Please design the electronics shelf behind the wing of a cargo drone, 60 a year. Datum is the nose tip, x aft, y to the right.

It lies between two frames whose facing sides are at x 800 and 1198. Its upper face is 10 mm below the datum. The skin's inside is about 132 mm from the centreline at x 800, 114 at x 1000 and 86 at x 1198.

It carries three modules with M3 screws and nuts:
- a radio of 75 g, holes at x 1010, y -15.5 and -68.5;
- two receivers of 38 g, holes at x 1110, y ±20 and ±64.

The nuts sit underneath, but the only access is a hatch above, from x 912 to 1174. Thick power cables must drop through the shelf between x 820 and 950. The shelf also braces the skin. Allow for 4 g and damp air.

The three modules weigh 151 g together, about 6 N at 4 g, so strength hardly matters. The shelf's main work is to brace the skin and give access. Sealed 4 mm plywood, cut by laser, is stiff and light enough, and its edges bond to skin and frames.

The outline fills the space between the frames and follows the skin on both sides.

The cables drop through an opening of 138 x 204 mm at the front. It leaves at least 15 mm of rim along the skin, with 24 mm corner radii.

Three smaller openings lie beside the modules. From the hatch, a spanner passes through them and reaches the nuts underneath. Six holes of 3.4 mm clear the M3 screws.

CAD program (FreeCAD, mm):

```python
"""Rear tray. x and y run from the nose tip; z = 0 is the middle of the plate's thickness, 12 mm below the nose tip."""

import math
import FreeCAD as App
import Part
from FreeCAD import Vector

SIDES = (-1, 1)
GLUE = 0.15  # bond line
SEAM = 0.09  # each half of a shell stands so far off its parting plane
PLY = 4
M3_CLEAR = 3.4
HULL_ROWS = (
    (0, 0, 0, 0, 0, 2, 2),
    (10, 28, 28, -26, 0, 2, 2),
    (40, 56, 60, -48, 0, 2, 2.1),
    (100, 87, 97, -71, 0, 2.1, 2.3),
    (200, 114, 127, -92, 0, 2.3, 2.6),
    (320, 130, 142, -108, 0, 2.3, 2.6),
    (470, 139, 146, -122, 0, 2.3, 2.6),
    (620, 140, 143, -130, 0, 2.3, 2.6),
    (800, 134, 133, -132, 0, 2.3, 2.5),
    (1000, 116, 112, -118, 0, 2.3, 2.4),
    (1200, 88, 88, -91, 0, 2.2, 2.2),
    (1400, 61, 62, -55, 0, 2.1, 2.1),
    (1600, 45, 44, -39, 0, 2, 2),
    (1780, 35, 35, -35, 0, 2, 2),
    (1840, 32, 32, -32, 0, 2, 2),
)
WALL = 2
ROOM, DRAFT = WALL + GLUE, 0.025  # the halves lean in from their seam
JOINT_X = 1202
BAY_FRAME_X = (436, 798)
JOINT_FRAME_X = (JOINT_X - PLY / 2, JOINT_X + PLY / 2)  # the frame behind the shelf, and the tail's front frame, which meets it face to face
REAR_TRAY_Z = -10
RECEIVER = (50, 36, 14)
RADIO = (70, 45, 18)
RECEIVER_AT = (1110, 42)
RADIO_AT = (1010, -42)


def flip(v, side):
    return Vector(v.x, side * v.y, v.z)


def steps(first, last, count):
    return [first + (last - first) * k / (count - 1) for k in range(count)]


def solve(gap, low, high):
    """Where gap changes its sign between low and high."""
    for _ in range(26):
        middle = (low + high) / 2
        low, high = (middle, high) if (gap(middle) > 0) == (gap(low) > 0) else (low, middle)
    return low


def blend(rows, x):
    """The row at x, on curves that pass through the rows and never overshoot them. A body that starts in a point gets a round nose."""
    warp = (lambda v: math.sqrt(max(v - rows[0][0], 0))) if rows[0][1] == 0 else (lambda v: v)
    knots = [warp(r[0]) for r in rows]
    k = min(max(sum(knot <= warp(x) for knot in knots) - 1, 0), len(rows) - 2)
    h = knots[k + 1] - knots[k]
    t = (warp(x) - knots[k]) / h

    def slope(j, i):
        p, q = ((rows[m + 1][i] - rows[m][i]) / (knots[m + 1] - knots[m]) for m in (max(j - 1, 0), min(j, len(rows) - 2)))
        return 2 * p * q / (p + q) if p * q > 0 else 0

    return [(1 + 2 * t) * (1 - t) ** 2 * rows[k][i] + t * t * (3 - 2 * t) * rows[k + 1][i] + h * t * (1 - t) * ((1 - t) * slope(k, i) - t * slope(k + 1, i)) for i in range(1, 7)]


def oval_point(rows, x, angle, inset=0):
    """The point at that angle from the top, toward +y, and so far under the skin."""

    def radius(x, angle):
        half, top, bottom, mid, above, below = blend(rows, x)
        s, c = math.sin(math.radians(angle)), math.cos(math.radians(angle))
        high, n = (top - mid, above) if c > 0 else (mid - bottom, below)
        return (abs(s / half) ** n + ((abs(c) + DRAFT * abs(s)) / high) ** n) ** (-1 / n)

    r = radius(x, angle)
    if inset:
        r -= inset * math.hypot(1, radius(x + 0.5, angle) - radius(x - 0.5, angle), math.degrees(radius(x, angle + 0.5) - radius(x, angle - 0.5)) / r)
    return Vector(x, r * math.sin(math.radians(angle)), blend(rows, x)[3] + r * math.cos(math.radians(angle)))


def hull_point(x, angle, inset=0):
    return oval_point(HULL_ROWS, x, angle, inset)


def hull_width(x, z, inset=ROOM):
    return hull_point(x, solve(lambda a: hull_point(x, a, inset).z - z, 0, 180), inset).y


def spline(points):
    curve = Part.BSplineCurve()
    curve.interpolate(points)
    return curve.toShape()


def floor_outline(first, last, top):
    """What fits along the fuselage at that height."""
    edge = [Vector(x, min(hull_width(x, z, ROOM - SEAM / 2) for z in (top, top - PLY)), 0) for x in steps(first, last, 9)]
    left = [flip(p, -1) for p in edge]
    return Part.Face(Part.Wire([spline(left), Part.makeLine(left[-1], edge[-1]), spline(edge[::-1]), Part.makeLine(edge[0], left[0])]))


def plate(outline):
    return outline.translated(Vector(0, 0, -PLY / 2)).extrude(Vector(0, 0, PLY))


def window(x0, x1, y0, y1, corner=8):
    box = Part.makeBox(x1 - x0, y1 - y0, 2 * PLY, Vector(x0, y0, -PLY))
    return box.makeFillet(corner, [e for e in box.Edges if e.BoundBox.ZLength > PLY])


def bores(points, d):
    return [Part.makeCylinder(d / 2, 2 * PLY, p - Vector(0, 0, PLY)) for p in points]


def ears(module, x, y):
    """The places of a cased module's two screws."""
    return [Vector(x, y + k * (module[1] / 2 + 4), 0) for k in SIDES]


tray = plate(floor_outline(BAY_FRAME_X[1] + PLY / 2, JOINT_FRAME_X[0] - PLY / 2, REAR_TRAY_Z))
openings = [
    window(818, 956, -102, 102, 24),
    window(972, 1072, 4, 88, 16),  # a spanner reaches the nuts through these three
    window(1052, 1078, -84, -8, 10),
    window(1146, 1186, -68, 68, 14),
]
openings += bores(ears(RADIO, *RADIO_AT) + [p for side in SIDES for p in ears(RECEIVER, RECEIVER_AT[0], side * RECEIVER_AT[1])], M3_CLEAR)

result = tray.cut(openings)
Part.show(result)
```
